Two sealed 6003 bearings (17 x 35 x 10 mm), parted by a 4 mm spacer, carry each wheel of a field rover, and this part holds them against the outside of a 2 mm steel wall under 270 N of wheel load and 27 N m of tilt, in mud. From the wall's face outward, the wall has M5 threads on the axes of a 72 mm circle, and four 11 mm rubber bushes at 45 degrees on a 70 mm circle, which pass on a gearmotor's 20 N m; the hub's 22 mm boss needs a 22 x 32 x 5 mm lip seal, its flange begins at 34.5 mm, and the tips of four M6 wheel screws on a 46 mm circle come to 34 mm. The rim leaves a radius of 48 mm free, and 200 are needed a year.

The two bearing seats and the wall face must be true to each other, so I turn the part from 6061-T6 bar with all bores and the face cut in one chucking. With bearing centres 14 mm apart, the tilt puts about 2 kN on each. That is some 6 MPa on a 35 x 10 mm seat, so aluminium will do, and anodising protects it.

The bearings go in from the wall side, against a shoulder 27.5 mm out. A circlip in a 37 mm groove shuts them in, with room for a 0.5 mm shim. Beyond the shoulder a 32 mm bore takes the seal.

The flange is 88 mm across and 8 mm thick, with four 5.5 mm and four 11 mm holes. The barrel is 46 mm, which leaves 5.5 mm round the bearings. Its last 4 mm step down to 38 mm, so the nose lies 1 mm inside the wheel screws, whose tips end only 0.5 mm beyond it, and stops 1 mm short of the hub.

CAD program (CadQuery, mm):

```python
"""Bearing housing. Its shoulder and a circlip shut the outer rings in"""

import cadquery as cq

WHEEL_BEARING = (17, 35, 10)  # 6003
CLIP_AT, CLIP_T, CLIP_GROOVE = 1.5, 1.5, (37, 1.6)  # DIN 472 for a 35 mm bore
SHIM = (25, 34.9, 0.5)  # DIN 988, picked to leave the outer rings under 0.1 of end float
BEARING_AT, SPACER_L = CLIP_AT + CLIP_T + SHIM[2], 4
BEARING_END = BEARING_AT + 2 * WHEEL_BEARING[2] + SPACER_L
SEAL = (22, 32, 5)  # DIN 3760
HOUSING_D, HOUSING_FLANGE, HOUSING_PCD, BARREL_D, HOUSING_L = 88, 8, 72, 46, BEARING_END + 1 + SEAL[2]
HOUSING_NOSE = (38, 4)  # diameter and length; it clears the tips of the wheel's screws
BUSH_D = 11
GEAR_PCD = 70
CLEAR = {3: 3.4, 4: 4.5, 5: 5.5, 6: 6.6}


def turned(profile):
    """Revolves a closed list of (diameter, z) about z."""
    return cq.Workplane("XZ").polyline([(d / 2, z) for d, z in profile]).close().revolve(360, (0, 0, 0), (0, 1, 0))


NOSE_ROOT = HOUSING_L - HOUSING_NOSE[1]
HOUSING_OUTSIDE = [(HOUSING_NOSE[0] - 1, HOUSING_L), (HOUSING_NOSE[0], HOUSING_L - 0.5), (HOUSING_NOSE[0], NOSE_ROOT), (BARREL_D - 2, NOSE_ROOT), (BARREL_D, NOSE_ROOT - 1),
                   (BARREL_D, HOUSING_FLANGE), (HOUSING_D - 1, HOUSING_FLANGE), (HOUSING_D, HOUSING_FLANGE - 0.5)]
HOUSING_RIM = [(HOUSING_D - 1, 0), (HOUSING_D, 0.5)]
HOUSING_BORE = [(WHEEL_BEARING[1] + 0.8, 0), (WHEEL_BEARING[1], 0.4), (WHEEL_BEARING[1], BEARING_END), (SEAL[1], BEARING_END), (SEAL[1], HOUSING_L)]

clip_groove = cq.Workplane("XY", origin=(0, 0, CLIP_AT)).circle(CLIP_GROOVE[0] / 2).extrude(CLIP_GROOVE[1])
housing_holes = cq.Workplane("XY").polarArray(HOUSING_PCD / 2, 0, 360, 4).circle(CLEAR[5] / 2).extrude(HOUSING_FLANGE)
gear_holes = cq.Workplane("XY").polarArray(GEAR_PCD / 2, 45, 360, 4).circle(BUSH_D / 2).extrude(HOUSING_FLANGE)

result = (
    turned([*HOUSING_OUTSIDE, *HOUSING_RIM[::-1], *HOUSING_BORE])
    .cut(clip_groove)
    .cut(housing_holes)
    .cut(gear_holes)
)
```
